A heated resin tank hangs through a hole in a steel deck. This part joins the two.
- The tank is a stainless cylinder 260 mm in outside diameter, with a thin wall that can be welded but not drilled. It rises 208 mm above the deck and hangs about 300 mm below it.
- The deck is 4.76 mm thick and its hole is 274 mm in diameter. At the front a notch 54 mm wide, which lets the heater's pad through, reaches 149 mm from the tank's axis.
- Four M6 × 12 screws come up through 6.6 mm holes in the deck, 146 mm from the tank's axis and at 45° to the deck's sides. There are no nuts above.
- Tank and contents weigh about 45 kg.
- Other equipment stays 170 mm or more from the axis.
- It gets warm, and solvent is spilled on it.
- 120 tanks of this size a year.

The wall can only be welded, so the tank gets a flange of the same 304 stainless, laser cut from plate and TIG welded on.

The bore is 260.2 mm, which slips over the shell with 0.1 mm all round. The outside is 310 mm, so the ring rests on 18 mm of deck beyond the hole, or 4 to 6 mm beyond the notch, and has 9 mm of metal outside each screw's centre.

The thread sets the thickness. An M6 × 12 screw through the deck leaves 7.2 mm, and 7.94 mm plate takes all of it. The load itself is small: 45 kg spread round the weld is about 0.5 N per mm.

The four threads are drilled and tapped before welding, while the ring is still a loose flat part. Afterwards the tank's wall would stand 16 mm from their centres, in the way of a drill chuck. For welding, the ring is screwed to a jig plate by these threads, which limits distortion, and the deck's 6.6 mm holes leave each screw 0.3 mm all round for the rest.

CAD program (CadQuery, mm):

```python
"""Tank A ring. Carries the tank on the deck."""

import math
import cadquery as cq

PAD = 7.94
SEAM = 0.2  # play at a welded seam
TANK_D = 260
RING_W = 25
RING_BOLT = 16
THREAD = 6  # threads stand at their major diameter

bolt_grid = (TANK_D + 2 * RING_BOLT) / math.sqrt(2)

ring = (
    cq.Workplane("XY")
    .circle(TANK_D / 2 + RING_W)
    .circle(TANK_D / 2 + SEAM / 2)
    .extrude(PAD)
)
ring_holes = (
    cq.Workplane("XY")
    .rarray(bolt_grid, bolt_grid, 2, 2)
    .circle(THREAD / 2)
    .extrude(PAD)
)

result = ring.cut(ring_holes)
```
